Measured from the fold axis: x outward along the blade, y along the hinge, z up.
- Links a rotor blade to its yoke; folds 90° down for packing and flaps 12° up.
- Yoke fork: 11 mm clear between shims. Its ears are 32 mm wide overall, rounded to 7 mm about the fold axis, with their underside at z = -7.
- Hinge: 6 mm bolt in two flanged bushes, 8 mm outside, flanges 14 × 1.
- A fixed 4.5 mm sleeve crosses the fork at x = -15, z = -2, and must end the upward flap.
- Blade root: 5.5 mm thick with a 0.5 mm washer on each face. It swings ±20° on a vertical 5 mm bolt at x = 19, and its heel comes in to x = 7.
- That bolt's head is 9 × 1.5 mm; its nut is 8 mm across flats.
- Outward pull 3.25 kN, which is the 2.6 kN at 3,200 rpm and a quarter more; outdoors.
- 600 a year.

A tongue for the fork and a clevis for the blade, in one block of 7075, keep the pull in a straight line. The tongue is 8.8 mm wide, which leaves room for both bush flanges and 0.2 mm for putting it in. Beside the 8 mm bush seat 3 mm remains above and below: 3,250/(8.8 × 6) = 62 MPa in tension.

The clevis slot is 6.6 mm: root, two washers and 0.1 mm of play. It is open on both sides for the blade to swing. Its cheeks are 3.7 mm thick; the bolt head lies flush in the upper one and the nut has a spot face below.

Both folding stops come from the shape. A tail reaches over the sleeve and meets it at 12° up. The clevis shoulder, at x = 7.05, clears the round ears and lands on the yoke's underside at 90° down. It is milled in plan and from the side, then tumbled and anodised.

The slot's floor meets both cheeks in a 2 mm radius. A sharp corner is one that an end mill from the side can't cut, and where a crack could start under the pull. At x = 7 the radius still leaves the blade's heel 0.28 mm above and below.

CAD program (build123d, mm):

```python
"""Grip. The blade bolt's head lies flush in its upper cheek."""

import math
from build123d import *

YOKE_H = 14
ARM_Y = 16
FORK_Y = 6
HEAD_ROUND = 1.5
STOP_X = 65
FOLD_X = 80
FLAP_UP = 12
LAG_X = 99
BLADE_PIN_D = 5
LEAD_IN = 0.4
STOP_Z = -2
STOP_SLEEVE_D = 4.5
GRIP_END, GRIP_TAIL, GRIP_LOBE, GRIP_SLOT_X, GRIP_PLAY = 29, 18, 12.5, 6, 0.05
GRIP_SLOT_ROUND = 2  # in the corners of the slot's floor: an end mill leaves it, and the blade's heel clears it
GRIP_TAPER_X, GRIP_NOSE_Y, GRIP_NOSE = 11, 8, (24.5, 5)  # its plan narrows from here to the blade's neck; its cheeks fall from this x to this z
FORK_PLAY, SLOT_PLAY, BLADE_WASHER_T = 0.2, 0.1, 0.5  # for putting grip and blade in; their bolts draw it out
FOLD_BUSH_D = 8
FOLD_FLANGE_T = 1
SHIM_T = 0.5
BLADE_HEAD = (9.3, 1.5)
BLADE_NUT_SEAT = (12.5, 1)
ROOT_T = 5.5
FLIP = Rot(180, 0, 0)
HIGH = (Align.CENTER, Align.CENTER, Align.MAX)
TONGUE = FORK_Y - SHIM_T - FOLD_FLANGE_T - FORK_PLAY / 2
GRIP_SLOT = ROOT_T + 2 * BLADE_WASHER_T + SLOT_PLAY


def holes(places, d, depth, above=0):
    with Locations(*[place * Pos(0, 0, above) for place in places]):
        Cylinder(d / 2, depth + above, align=HIGH, mode=Mode.SUBTRACT)


FROM_FRONT = Rot(90, 0, 0)
BLADE_SEATS = [Pos(LAG_X - FOLD_X, 0, 0) * side * Pos(0, 0, YOKE_H / 2) for side in (Pos(), FLIP)]
GRIP_CHEEKS = [Rot(0, 0, turn) * Pos(0, -TONGUE, 0) * FROM_FRONT for turn in (0, 180)]
GRIP_SHOULDER = YOKE_H / 2 + GRIP_PLAY
TAIL_Z = STOP_SLEEVE_D / 2 + STOP_Z * math.cos(math.radians(FLAP_UP)) + (FOLD_X - STOP_X) * math.sin(math.radians(FLAP_UP))


def grip_plan():
    """x from the fold bolt: the tongue, and the clevis, flush with the ears, whose shoulder stops the fold against the yoke."""
    half = [(-GRIP_TAIL, TONGUE), (GRIP_SHOULDER, TONGUE), (GRIP_SHOULDER, ARM_Y), (GRIP_TAPER_X, ARM_Y), (GRIP_END, GRIP_NOSE_Y)]
    with BuildSketch() as plan:
        Polygon(*[(x, -y) for x, y in half], *half[::-1], align=None)
        fillet([v for v in plan.vertices() if v.X > GRIP_SHOULDER + 1], 8)
        with Locations(*[(GRIP_SHOULDER, side * (TONGUE + 1.7)) for side in (1, -1)]):
            Circle(1.7, mode=Mode.SUBTRACT)
    return plan.sketch


def grip_side():
    """The tail lies over the stop's sleeve, with room for coning and flapping; the slot takes the blade between two washers."""
    r, (nose_x, nose_z) = YOKE_H / 2, GRIP_NOSE
    with BuildSketch(Plane.XZ) as side:
        Polygon((-GRIP_TAIL, r), (-GRIP_TAIL, TAIL_Z), (-GRIP_LOBE, TAIL_Z), (-GRIP_LOBE, STOP_Z), (-2, -r), (nose_x, -r), (GRIP_END, -nose_z), (GRIP_END, nose_z), (nose_x, r), align=None)
        fillet(side.vertices().filter_by(lambda v: abs(v.X + GRIP_LOBE) < 0.01), 2.5)
        with Locations((GRIP_SLOT_X + GRIP_END, 0)):
            RectangleRounded(2 * GRIP_END, GRIP_SLOT, GRIP_SLOT_ROUND, mode=Mode.SUBTRACT)
        mouth = [(GRIP_END - 1, GRIP_SLOT / 2), (GRIP_END, GRIP_SLOT / 2 + LEAD_IN)]
        Polygon(*[(x, -z) for x, z in mouth], *mouth[::-1], align=None, mode=Mode.SUBTRACT)
    return side.sketch


with BuildPart() as grip:
    extrude(grip_plan(), YOKE_H / 2, both=True)
    fillet([edge for edge in grip.edges() if (edge @ 0.5).X > GRIP_TAPER_X and abs((edge @ 0.5).Z) > 1], HEAD_ROUND)
    extrude(grip_side(), ARM_Y + 1, both=True, mode=Mode.INTERSECT)
    holes(GRIP_CHEEKS[:1], FOLD_BUSH_D, 2 * TONGUE)
    holes(BLADE_SEATS[:1], BLADE_PIN_D, YOKE_H)
    holes(BLADE_SEATS[:1], *BLADE_HEAD)
    holes(BLADE_SEATS[1:], *BLADE_NUT_SEAT)

result = grip.part
```
